A valve and its lever have to hang beside a steel beam, and this part holds both. The valve's axis is 27 mm from the beam's wall, which may be on either side. The valve has a flat top with four through holes for M4 screws on a 23 mm square; the screws come from below and reach 6 mm above that top. A 6 mm plunger rises from the middle, and its 13.8 mm collar must be kept in. The lever, 25 mm wide, turns on a 4.92 mm pin that lies 28 mm from the valve's axis, measured along the beam, and 20 mm above the valve's top. Fitters push tubes into the valve's sides, up to 34 mm below its top, with up to 100 N. The yearly need is 450.

One piece of 3 mm S235 sheet, laser cut and bent, makes a shelf over the valve and two ears for the pin. The shelf is 54 mm across, 27 each side of the axis, so either edge can be welded to a beam and one part serves both hands. A 100 N push toward the beam, 35.5 mm below the middle of the sheet, bends the 38 mm long weld edge to about 100 x 35.5 / 57 = 62 MPa.

The valve screws up against the shelf into four tapped M4 holes. Three millimetres hold about four turns, and no nuts are needed above. The 8 mm hole passes the plunger and stops its collar.

The ears stand 26 mm apart, which leaves the lever 1 mm of side play, and have 5 mm holes for the pin. They are joined to the shelf by a tongue only 20 mm wide, between the bends, so the bends run free of the shelf's edge.

CAD program (OpenSCAD, mm):

```openscad
// Valve bracket.

$fn = 96;
eps = 0.01;

VALVE_H = 44;
VALVE_OFF = 27;
VALVE_SCREW = 4;
VALVE_SCREW_PITCH = 23;
SHELF_T = 3;
SHELF_R = 3;
SHELF_L = 38;
SHELF_HOLE = 8;
EAR_W = 12;
EAR_GAP = 26;
PIVOT_X = 28;
PIVOT_Z = 64;
PIVOT_HOLE = 5;

EAR_Y = EAR_GAP / 2 + SHELF_T;
EAR_Z = PIVOT_Z - VALVE_H;

// Upright block from y = 0 to h, with its two bottom corners rounded.
module round_bottom(w, h, r) {
    hull() {
        for (s = [-1, 1])
            translate([s * (w / 2 - r), r])
                circle(r);
        translate([-w / 2, r])
            square([w, h - r]);
    }
}

// U-shaped sheet of thickness t with inside bend radius r.
module bent_section(t, r, w, h) {
    difference() {
        round_bottom(w, h, r + t);
        translate([0, t])
            round_bottom(w - 2 * t, h - t + eps, r);
    }
}

module ears() {
    translate([-PIVOT_X - EAR_W / 2, 0, 0])
        rotate([90, 0, 90])
            linear_extrude(EAR_W)
                bent_section(SHELF_T, SHELF_R, 2 * EAR_Y, EAR_Z + EAR_W / 2);
}

module shelf() {
    neck_w = EAR_GAP - 2 * SHELF_R;
    linear_extrude(SHELF_T)
        difference() {
            union() {
                square([SHELF_L, 2 * VALVE_OFF], center = true);
                translate([-PIVOT_X, -neck_w / 2])
                    square([PIVOT_X, neck_w]);
            }
            circle(d = SHELF_HOLE);
            for (x = [-1, 1], y = [-1, 1])
                translate([x, y] * VALVE_SCREW_PITCH / 2)
                    circle(d = VALVE_SCREW);
        }
}

difference() {
    union() {
        ears();
        shelf();
    }
    translate([-PIVOT_X, 0, EAR_Z])
        rotate([90, 0, 0])
            cylinder(d = PIVOT_HOLE, h = 2 * EAR_Y + 2, center = true);
}
```
